This piece closes the robot end of a pneumatic gripper, and the piston runs in it. Heights are from the robot face.

Requirements:
- Piston: for a 125 mm bore. Its stop ring, radius 45 to 55 mm, rests at height 7 mm. Its seal travels from 19.3 to 41.3 mm. Springs hold it down with 2,450 N.
- Housing above: 160 mm outside, joint at height 30 mm, then a 132 mm bore up to 47 mm. Six M6 threads at radius 73 mm, every 60° from 30°; clocking hole 4.1 mm at 300°.
- Air from the housing at radius 71 mm: opening at 105°, closing at 135°. An O-ring in a 6.5 mm seat in the housing's face seals each at the joint. Opening air must get under the piston; both must also be available at the robot face.
- Robot: M8 screws at 0°, 120°, 240° and 6 mm dowels at 60° and 180°, radius 73 mm.
- Two 4 mm magnetic switches side by side at 258°.
- Pressure 6.5 bar; 500 a year.

The seal travels 11 mm past the joint, so the bore has to continue into the housing. I turn a spigot up to 46.5 mm in the same chucking as the bore, which keeps the two concentric. The material is 7075-T6, hard anodised, with the bore honed and polished for the seal.

The spigot wall is about 3.5 mm, and 2 mm behind the static seal's groove. At 6.5 bar the hoop stress there is 0.65 × 62.5 / 2 = 20 MPa.

Opening air enters at the edge of the floor. If the stop ring seated tight, air would reach only 2,770 mm² outside it and push with 1,800 N, too little against the springs. A groove 10 mm wide and 1 mm deep leads it under the ring.

Both air ways run through to the robot face, with M4 threads for plugs. The switches lie in 4.3 mm C-slots, with 6 mm of wall left to the bore.

The model, in build123d:

```python
"""Cylinder."""

from build123d import *

HEIGHT = 111  # robot face to jaw face
EDGE = 0.5
LEAD_W, LEAD_L = 0.6, 1.6  # lead-in wherever a seal passes
PLUG_TAP = (4, 0.7, 3.3, 5.5, 7)
HOUSING_H = 81
BARREL_D = 160
MOUNT_R = 73
MOUNT_D = 9
OPEN_PORT_ANGLE, CLOSE_PORT_ANGLE = 105, 135
PORT_ANGLES = (OPEN_PORT_ANGLE, CLOSE_PORT_ANGLE)
AIR_D, AIR_R, AIR_CROSS_Z = 3, 71, 9
FEED_GROOVE_R, FEED_GROOVE_W, FEED_GROOVE_DEPTH = (38, 56), 10, 1  # leads air under the piston
CHANNEL_ANGLE, CHANNEL_W = 258, 14
CHANNEL_FLOOR_R = 73.5
C_SLOT_R = 70.7
C_SLOT_D = 4.3
C_SLOT_NECK = 3.2
C_SLOT_SIDES = (-3.3, 3.3)
CYLINDER_H = HEIGHT - HOUSING_H
BORE_D, FLOOR_T = 125, 7
SPIGOT_BORE, SPIGOT_PLAY, SPIGOT_TOP = 132, 0.06, 46.5
STATIC_GROOVE_D = 129
STATIC_GROOVE_W = 2.8
STATIC_SEAL_Z = 40
CYLINDER_SCREW_ANGLES = range(30, 360, 60)
CYLINDER_SCREW_HOLE, CYLINDER_SCREW_SEAT_D, CYLINDER_SCREW_SEAT_DEPTH = 6.6, 11, 7
MOUNT_DOWEL_ANGLES, MOUNT_DOWEL_D, MOUNT_DOWEL_DEPTH = (60, 180), 6, 10  # 6 H7 for ISO 8734 dowels
PIN_D = 4
PIN_SEAT_DEPTH = 5
CYLINDER_PIN_ANGLE = 300
HANGING = (Align.CENTER, Align.CENTER, Align.MAX)


def polar(radius, angle, z=0, side=0):
    """The point at radius along a ray, and side to its left."""
    return Vector(radius, side, z).rotate(Axis.Z, angle)


def radial(radius, angle, z):
    """A plane that faces outward along a ray, with its x up."""
    return Plane(polar(radius, angle, z), x_dir=(0, 0, 1), z_dir=polar(1, angle))


def outline(points, plane=Plane.XZ):
    with BuildSketch(plane) as sketch:
        with BuildLine():
            Polyline(*points, close=True)
        make_face()
    return sketch.sketch


def groove(face_d, root_d, z, width):
    """The corners of a ring groove, going up."""
    return [(face_d / 2, z - width / 2), (root_d / 2, z - width / 2), (root_d / 2, z + width / 2), (face_d / 2, z + width / 2)]


def tapped(tap):
    """The room of a tapped hole, down from z = 0."""
    thread, _, core, thread_depth, drill_depth = tap
    with BuildPart() as hole:
        Cylinder(thread / 2, thread_depth, align=HANGING)
        Cylinder(core / 2, drill_depth, align=HANGING)
    return hole.part


def sensor_channel(z, length):
    """Its floor, full width from z up over length, with a round run-out beyond."""
    with BuildSketch(radial(CHANNEL_FLOOR_R, CHANNEL_ANGLE, z + length / 2)) as sketch:
        SlotCenterToCenter(length, CHANNEL_W)
    return sketch.sketch


def c_slots(z):
    with BuildSketch(Plane.XY.offset(z).rotated((0, 0, CHANNEL_ANGLE))) as sketch:
        with Locations(*[(C_SLOT_R, side) for side in C_SLOT_SIDES]):
            Circle(C_SLOT_D / 2)
            Rectangle(C_SLOT_D, C_SLOT_NECK, align=(Align.MIN, Align.CENTER))
    return sketch.sketch


barrel, spigot_d, bore = BARREL_D / 2, SPIGOT_BORE - SPIGOT_PLAY, BORE_D / 2

def below(radius, angles):
    return [Plane(polar(radius, a), z_dir=(0, 0, -1)) for a in angles]

with BuildPart() as cylinder:
    revolve(outline([
        (0, 0), (barrel - EDGE, 0), (barrel, EDGE), (barrel, CYLINDER_H - EDGE), (barrel - EDGE, CYLINDER_H), (spigot_d / 2, CYLINDER_H),
        *groove(spigot_d, STATIC_GROOVE_D, STATIC_SEAL_Z, STATIC_GROOVE_W),
        (spigot_d / 2, SPIGOT_TOP - LEAD_L), (spigot_d / 2 - LEAD_W, SPIGOT_TOP), (bore + LEAD_W, SPIGOT_TOP), (bore, SPIGOT_TOP - LEAD_L),
        (bore, FLOOR_T), (0, FLOOR_T)]), Axis.Z)
    with PolarLocations(MOUNT_R, 3):
        Hole(MOUNT_D / 2)
    with Locations(*below(MOUNT_R, MOUNT_DOWEL_ANGLES)):
        Hole(MOUNT_DOWEL_D / 2, MOUNT_DOWEL_DEPTH)
    with Locations(*below(MOUNT_R, CYLINDER_SCREW_ANGLES)):
        CounterBoreHole(CYLINDER_SCREW_HOLE / 2, CYLINDER_SCREW_SEAT_D / 2, CYLINDER_SCREW_SEAT_DEPTH)
    with Locations(polar(MOUNT_R, CYLINDER_PIN_ANGLE, CYLINDER_H)):
        Hole(PIN_D / 2, PIN_SEAT_DEPTH)
    # Both air ways go on to plugged hose-free ports in the robot face
    with Locations(*below(AIR_R, PORT_ANGLES)):
        Hole(AIR_D / 2)
        add(tapped(PLUG_TAP), mode=Mode.SUBTRACT)
    with Locations(radial(barrel, OPEN_PORT_ANGLE, AIR_CROSS_Z)):
        Hole(AIR_D / 2, barrel - bore + 1)
        add(tapped(PLUG_TAP), mode=Mode.SUBTRACT)
    with BuildSketch(Plane.XY.offset(FLOOR_T).rotated((0, 0, OPEN_PORT_ANGLE))):
        SlotCenterPoint((sum(FEED_GROOVE_R) / 2, 0), (FEED_GROOVE_R[1], 0), FEED_GROOVE_W)
    extrude(amount=-FEED_GROOVE_DEPTH, mode=Mode.SUBTRACT)
    extrude(sensor_channel(0, CYLINDER_H), barrel - CHANNEL_FLOOR_R + 1, mode=Mode.SUBTRACT)
    extrude(c_slots(0), CYLINDER_H, mode=Mode.SUBTRACT)

result = cylinder.part
```
